A robot joint has a frameless motor that drives a strain wave gear through one hollow shaft. Design that shaft. Positions are in mm from its front end.

- Seal for a 24 shaft: 0 to 4
- Ball bearing 25 × 37 × 7, floating: 5.6 to 12.6
- Wave generator, bore 27, pushing both ways: 13.6 to 23.6
- Grease seal for a 30 shaft: 43.6 to 47.6
- Motor rotor, bore 51, bonded: 56.6 to 83.6
- Ball bearing 25 × 37 × 7, which takes the thrust: 91.1 to 98.1
- Brake hub, bore 25 with two flats 23.4 apart: 98.1 to 109.1
- Encoder cup, bore 25, whose floor rests on the shaft's rear end at 115; its set screw bears at 113.25
- A tube 19 across runs through the shaft and turns slowly with the joint's output
- 3 N m peak, 3030 rpm
- 1000 a year

Two seals and two bearings run on this shaft, so I take 42CrMo4, turned, hardened and ground.

The diameters rise from both ends to a 54 mm collar, which is the rotor's stop. Every part therefore slides over smaller steps to its own seat. From the front these are 24, 25.01, 27.03 and 30; the wave generator stops against the 30 step. From the rear they are 24.96, 25.01, 27.5 and 50.97. The 27.5 step is the thrust bearing's shoulder. On its other side the brake's hub holds the inner ring, under a circlip in a groove 1.3 wide.

The bore is 21, which leaves 1 mm all round the tube inside. Two flats 23.2 apart drive the brake with 0.2 of play, and the encoder's set screw bears on one. The wall is thinnest there: (23.2 − 21) / 2 = 1.1 mm. Even so, 3 N m gives only 3000 / 806 mm³ = 4 MPa.

CAD program (CadQuery, mm):

```python
"""Large motor shaft. Carries wave generator, rotor, brake disc and the motor's encoder ring. The rear bearing takes the wave generator's thrust both ways:
its inner ring is shut in between the shoulder and the brake's hub under the circlip, its outer ring between the carrier's lip and the brake's body.
The front end lies at z = -8.6, so a position from that end is z + 8.6."""

import cadquery as cq

SLIP = 0.04
TIGHT = 0.02
CAM_PRESS = 0.03
LEAD = 0.5  # lead-in chamfer
SPLINE_Z = 4
BRIM_T = 3
ADAPTER_T = 5
SHAFT_SEAL_W = 4
GENERATOR_TOP = 15
WAVE_H = 1.6
CARRIER_SPIGOT = 2
BEARING_PROUD = 1.5  # the rear bearing's outer ring centres the brake, whose body holds it down
BRAKE_HUB_TOP = 12.5
FLATS_Z = 2.5
FLATS_PLAY = 0.2  # across the shaft's flats, in the brake's hub; the bore centres the hub, and the flats only drive it
RING_WEB = 1
RING_DISC = 2
RING_AIR = 0.5
SENSOR_T = 1
RING_GAP = 0.5
PILLAR = 25
BOARD_T = 1.6


class B6805:
    bore = 25
    w = 7


class ARM:
    bearing = B6805
    nose = 24
    shaft_bore = 21
    flats = 23.4
    cam_seat = 27
    seal_land = 30
    carrier_t = 6.5
    groove_d = 23.9
    circlip_t = 1.2


class MOTOR_85:
    rotor_bore = 51
    winding = 5.5


class LARGE:
    """One joint module, with the heights that follow from its stack."""

    drive = ARM
    race_t = 21
    spline_t = 10
    motor = MOTOR_85
    stack = 23
    air = 1.5

    race_z = SPLINE_Z + spline_t
    adapter_z = race_z + race_t + BRIM_T
    web_z = adapter_z + ADAPTER_T
    stack_z = web_z + air + motor.winding
    stack_top = stack_z + stack
    carrier_z = stack_top + motor.winding + 1 + CARRIER_SPIGOT
    deck = carrier_z + drive.carrier_t


def outline(corners):
    """(radius, z) points of a turned profile from (diameter, z) corners; a third number chamfers that corner."""
    points = [cq.Vector(d / 2, z) for d, z, *_ in corners]
    out = []
    for k, (here, corner) in enumerate(zip(points, corners)):
        sides = (points[k - 1], points[(k + 1) % len(points)])
        out += [here + (side - here).normalized() * corner[2] for side in sides] if len(corner) > 2 else [here]
    return [(round(p.x, 4), round(p.y, 4)) for p in out]


def front_bearing_z(drive):
    return SPLINE_Z - drive.bearing.w


def nose_z(drive):
    """The motor shaft's front end, and the floor of the seal that runs on it."""
    return front_bearing_z(drive) - WAVE_H - SHAFT_SEAL_W


READER_Z = PILLAR - BOARD_T
RING_TOP = READER_Z - SENSOR_T - RING_GAP
WEB_TOP = RING_TOP - RING_DISC - RING_AIR
SHAFT_TOP = WEB_TOP - RING_WEB


def rear_bearing_z(m):
    return m.deck + BEARING_PROUD - m.drive.bearing.w


def circlip_slot(drive):
    return drive.circlip_t + 0.1


def shaft_shoulder(drive):
    return drive.bearing.bore + 2.5


def shaft_flats(drive):
    return drive.flats - FLATS_PLAY


def shaft_corners(m):
    drive, rotor_z, rear, top = m.drive, m.stack_z - 2, rear_bearing_z(m), m.deck + SHAFT_TOP
    journal, cam, rotor, collar, end = drive.bearing.bore + TIGHT / 2, drive.cam_seat + CAM_PRESS, m.motor.rotor_bore - 0.03, m.motor.rotor_bore + 3, drive.bearing.bore - SLIP
    front = front_bearing_z(drive) - LEAD
    return [(drive.shaft_bore, nose_z(drive), 0.3), (drive.nose, nose_z(drive), 0.3), (drive.nose, front), (journal, front, 0.3), (journal, SPLINE_Z), (cam, SPLINE_Z, 0.3),
            (cam, GENERATOR_TOP), (drive.seal_land, GENERATOR_TOP, 0.4), (drive.seal_land, rotor_z - 2.5), (collar, rotor_z - 2.5, 0.3), (collar, rotor_z), (rotor, rotor_z),
            (rotor, m.stack_top + 2, LEAD), (shaft_shoulder(drive), m.stack_top + 2), (shaft_shoulder(drive), rear), (journal, rear), (journal, rear + drive.bearing.w),
            (end, rear + drive.bearing.w + 0.5), (end, top, 0.3), (drive.shaft_bore, top, 0.3)]


def sleeve(bore, d, length, z=0):
    return cq.Workplane("XY", origin=(0, 0, z)).circle(d / 2).circle(bore / 2).extrude(length)


m = LARGE

drive = m.drive
groove = sleeve(drive.groove_d, drive.bearing.bore + 1, circlip_slot(drive), m.deck + BRAKE_HUB_TOP + drive.circlip_t - circlip_slot(drive))
flats = (
    cq.Workplane("XY", origin=(0, 0, m.deck + FLATS_Z))
    .rarray(shaft_flats(drive) + 5, 1, 2, 1)
    .rect(5, drive.bearing.bore)
    .extrude(SHAFT_TOP)
)
shaft = (
    cq.Workplane("XZ")
    .polyline(outline(shaft_corners(m)))
    .close()
    .revolve(360, (0, 0, 0), (0, 1, 0))
    .cut(groove)
    .cut(flats)
)

result = shaft
```
